- Large gear of the first reduction in a robot's turning base. It drives the input of a hollow reducer.
- Mates with a 20-tooth pinion, module 2, 20° pressure angle, 20 mm face, at 118 mm centre distance. The ratio is 4.9.
- Datum: the top face of the reducer's input. A 72 mm pilot rises 5 mm from it, with six M6 threads on an 86 mm circle.
- A fixed 60 mm cable tube passes through the middle.
- The room is 234 mm across, and its roof is 23 mm above the datum.
- The motor peaks at 30 N m, so this gear sees 147 N m, in both directions, at up to 612 rpm.
- Runs in grease. 400 needed yearly.

A ratio of 4.9 on 20 teeth gives 98 teeth, 196 mm pitch diameter and 200 mm over the tips. The tooth force is 147 / 0.098 = 1,500 N. On a 20 mm face that bends the teeth at roughly 85 MPa, so wear governs and not strength. I use 42CrMo4, turned from a ring and hobbed, and induction-harden only the teeth. The bore is ground afterwards to 72 mm, so that the teeth run true to the pilot.

The roof is only 3 mm above a 20 mm gear, and M6 heads on its top would stand 6 mm proud and hit it. A recess 170 mm across and 10 mm deep puts the heads inside the gear. It leaves a 10 mm web for the screws and a rim 10.5 mm thick under the tooth roots. Each tooth is cut 0.08 mm thin for backlash.

CAD program (CadQuery, mm):

```python
"""Centre gear. z = 0 is its top face; the datum, the reducer input's face on which it sits, is at z = -20."""

import math
import cadquery as cq


def polar(r, degrees):
    return r * math.cos(math.radians(degrees)), r * math.sin(math.radians(degrees))


CLEARANCE = 6.6  # M6
LEAD = 0.5
MODULE = 2
GEAR_TEETH = 98
FACE_WIDTH = 20
BACKLASH = 0.08
SCREW_CIRCLE = 86
SCREWS = 6
STACK = 10  # from the screws' outer face to the tapped one
OUTSIDE = MODULE * (GEAR_TEETH + 2)
RECESS = 170
BORE = 72


def teeth(count):
    """An involute spur gear of 20 degrees, with a tooth on +x."""
    pitch, pressure = MODULE * count / 2, math.radians(20)
    base, root, tip = pitch * math.cos(pressure), pitch - 1.25 * MODULE, pitch + MODULE + 0.2

    def half(r):
        roll = math.acos(base / r)
        return math.degrees((math.pi * MODULE / 2 - BACKLASH) / (2 * pitch) + math.tan(pressure) - pressure - math.tan(roll) + roll)

    middle_r = (root + tip) / 2
    profile = cq.Workplane("XY", origin=(0, 0, -FACE_WIDTH)).moveTo(*polar(root, -half(root)))
    for k in range(count):
        middle = k * 360 / count
        if k:
            profile = profile.lineTo(*polar(root, middle - half(root)))
        profile = (
            profile.threePointArc(polar(middle_r, middle - half(middle_r)), polar(tip, middle - half(tip)))
            .lineTo(*polar(tip, middle + half(tip)))
            .threePointArc(polar(middle_r, middle + half(middle_r)), polar(root, middle + half(root)))
        )
    return profile.close().extrude(FACE_WIDTH)


# The turned blank, with a lead-in on every outer corner
blank = (
    cq.Workplane("XZ")
    .polyline(
        [
            (RECESS / 2 + LEAD, 0),
            (RECESS / 2, -LEAD),
            (RECESS / 2, STACK - FACE_WIDTH),
            (BORE / 2 + LEAD, STACK - FACE_WIDTH),
            (BORE / 2, STACK - FACE_WIDTH - LEAD),
            (BORE / 2, LEAD - FACE_WIDTH),
            (BORE / 2 + LEAD, -FACE_WIDTH),
            (OUTSIDE / 2 - LEAD, -FACE_WIDTH),
            (OUTSIDE / 2, LEAD - FACE_WIDTH),
            (OUTSIDE / 2, -LEAD),
            (OUTSIDE / 2 - LEAD, 0),
        ]
    )
    .close()
    .revolve(360, (0, 0, 0), (0, 1, 0))
)

# Clearance holes
screw_holes = (
    cq.Workplane("XY", origin=(0, 0, -FACE_WIDTH))
    .polarArray(SCREW_CIRCLE / 2, 0, 360, SCREWS)
    .circle(CLEARANCE / 2)
    .extrude(STACK)
)

gear = blank.cut(screw_holes).intersect(teeth(GEAR_TEETH))

result = gear
```
